- Closes the open end of a soft battery jacket on a drone. It must open by hand each time the pack is changed, several times a day.
- Opening: 42 mm wide, 42 mm high, 4 mm deep. The jacket bounds it at the sides only; above and below it is open. Datum: the middle of its lower edge.
- Behind it a hook-and-loop strap, 16 mm wide, runs vertically over the pack's end on the centreline. It is peeled open to free the pack.
- The pack's leads come out through the opening, 13.5 mm to one side: two of 4 mm at heights of 28 and 33 mm, and a flat group of four thin ones, 5.5 mm wide, at 20 mm. They stay on the pack.
- Knocks from a bag or a crash land here. One a year.

The strap already has to be opened for the pack, so the door rides on it: a piece of foam stuck to the strap's outer flap. The two open together, with no hinge or catch.

It's knife-cut from 4 mm foam sheet, which fills the opening's depth and ends flush with the jacket. The width is 41 mm, so 0.5 mm stays free on each side and the door doesn't drag on the jacket. The height is the full 42 mm.

The leads stay on the pack, so they can't be threaded through a closed hole. I cut a notch that is open to the side: it begins 10.5 mm from the centreline and runs from 17 to 37 mm in height. The strap peels up or down, so the notch's upper or lower edge would catch the leads if the door were simply swung away. Pull the door clear of the jacket first, slip the leads out sideways, and then swing it away. The notch's inner corners have a 2 mm radius, so that the foam doesn't tear there.

The part in CadQuery (millimetres):

```python
"""Battery door. The jacket's end face, stuck on the strap's outer flap. Drawn flat: x across the drone, y the height above the opening's lower edge."""

import cadquery as cq

BLOCK_W = 50
BLOCK_Z = 92
BLOCK_TOP = 134
FOAM_T = 4
CASE_W = BLOCK_W - 2 * FOAM_T
DOOR_NOTCH = (10.5, 109, 129)

edge, low, high = DOOR_NOTCH
notch = (
    cq.Workplane("XY", origin=(edge, low - BLOCK_Z, 0))
    .box(CASE_W, high - low, FOAM_T, centered=False)
    .edges("|Z")
    .fillet(2)
)
door = (
    cq.Workplane("XY")
    .box(CASE_W - 1, BLOCK_TOP - BLOCK_Z, FOAM_T, centered=(True, False, False))
    .cut(notch)  # for the leads
)

result = door
```
